- Needed: a removable hinge pin for the lifting gear of a wet floor scrubber. Five per machine, 1,500 a year.
- It passes through two cheeks, each 6 to 8 mm thick, whose outer faces are 38 mm apart, with holes or slots 10.1 to 10.2 mm wide.
- Between the cheeks sits an actuator eye, 20 mm wide with a 10.05 mm bore, or a bearing, 9 mm wide with a 10 mm bore.
- Load across the pin: 2,400 N from the actuator at its peak; 3,770 N at the bearing, between 6 mm cheeks, when the squeegee snags.
- Motion: slow swings through a few degrees.
- It must stay in place under vibration, and come out for service with hand tools.
- Dirty water and detergent run over it.

The 10 mm eyes set the diameter: the shank is 9.95 mm, which slides through all of them. The worst bending comes from a snag at the bearing: 1,885 N × (16 − 2.25) mm = 26 N m, and over 96.7 mm³ that gives 268 MPa. 303 stainless yields at roughly 240, so the surface just yields, but a solid round pin takes 1.7 times its yield moment before it folds. It resists the water and turns freely.

A head, 15 mm across and 3 thick, stops the pin on one side. On the other an 8 mm groove, 1.05 wide, takes a standard 1 mm snap-on clip, which comes off with a screwdriver. The groove starts 38.5 mm under the head, so the cheeks are never pinched.

Beyond the groove 3 mm of shank remain to back the clip, ending in a 1 mm chamfer that finds the holes. Head, groove and chamfer are all turned from bar.

The part in build123d (millimetres):

```python
"""Clevis pin."""

from build123d import *

LEAD = 0.5  # chamfer on the head's rim
CLEVIS_D = 10
CLEVIS_W = 38


def turned(*outline):
    """A half section of (diameter, z) corners, revolved about z."""
    with BuildPart() as body:
        with BuildSketch(Plane.XZ):
            Polygon(*((d / 2, z) for d, z in outline), align=None)
        revolve(axis=Axis.Z)
    return body.part


CLEVIS_GRIP = CLEVIS_W + 0.5
d = CLEVIS_D
head = 15
grip = CLEVIS_GRIP
groove = 8
clip = 1

shank, start, end = d - 0.05, -grip, -grip - clip - 0.05

result = turned((0, 3), (0, end - 3), (shank - 2, end - 3), (shank, end - 2), (shank, end), (groove, end), (groove, start), (shank, start), (shank, 0), (head, 0), (head, 3 - LEAD), (head - 2 * LEAD, 3))
```
